Inside each wheel gear, a thin steel cup is clamped to the output shaft by friction alone, with a diamond-coated shim between the two. Design what goes under the screw heads.

The cup's boss is 40 mm across with a 20 mm bore. Eight M4 screws on a 30 mm circle go through it; their heads are 7 mm across and 4 mm high. The joint has to carry 125 N m without slipping, so the whole boss must be pressed evenly. From the boss to the turning wave generator there are 16.5 mm, heads included. A nut on the generator's axis, 10 mm across flats, reaches toward the 20 mm bore. Everything runs in grease. Eight pieces a year.

125 N m at 15 mm radius is 8.3 kN of friction. At the shim's coefficient of about 0.5 that takes 16.7 kN of clamping, 2.1 kN from each screw; bare greased steel would ask more than an M4 can give. The shim needs contact all over, so pressure under the heads should spread and not stay in eight small rings. One common washer does that. It matches the boss: 40 mm outside, 20 mm bore, eight 4.5 mm holes on 30 mm.

It is 3 mm thick. With the 4 mm heads that makes 7 mm, and 9.5 mm remain to the generator. The open bore gives the nut extra room.

A flat ring with round holes needs only laser cutting from 304 sheet. Tumbling takes off the burrs, which would otherwise hold the washer off the boss or come loose in the grease.

CAD program (CadQuery, mm):

```python
"""Cup washer."""

import cadquery as cq

CLEAR = {3: 3.4, 4: 4.5, 5: 5.5, 6: 6.6, 8: 9}  # clearance holes, ISO 273 medium
CUP_BOSS_D = 40
CUP_BORE = 20
CUP_SCREW_R = 15
CUP_WASHER_T = 3

thickness = CUP_WASHER_T

result = (
    cq.Workplane("XY")
    .circle(CUP_BOSS_D / 2)
    .circle(CUP_BORE / 2)
    .extrude(thickness)
    .faces(">Z")
    .workplane(origin=(0, 0, thickness))
    .polarArray(CUP_SCREW_R, 0, 360, 8)
    .hole(CLEAR[4])
)
```
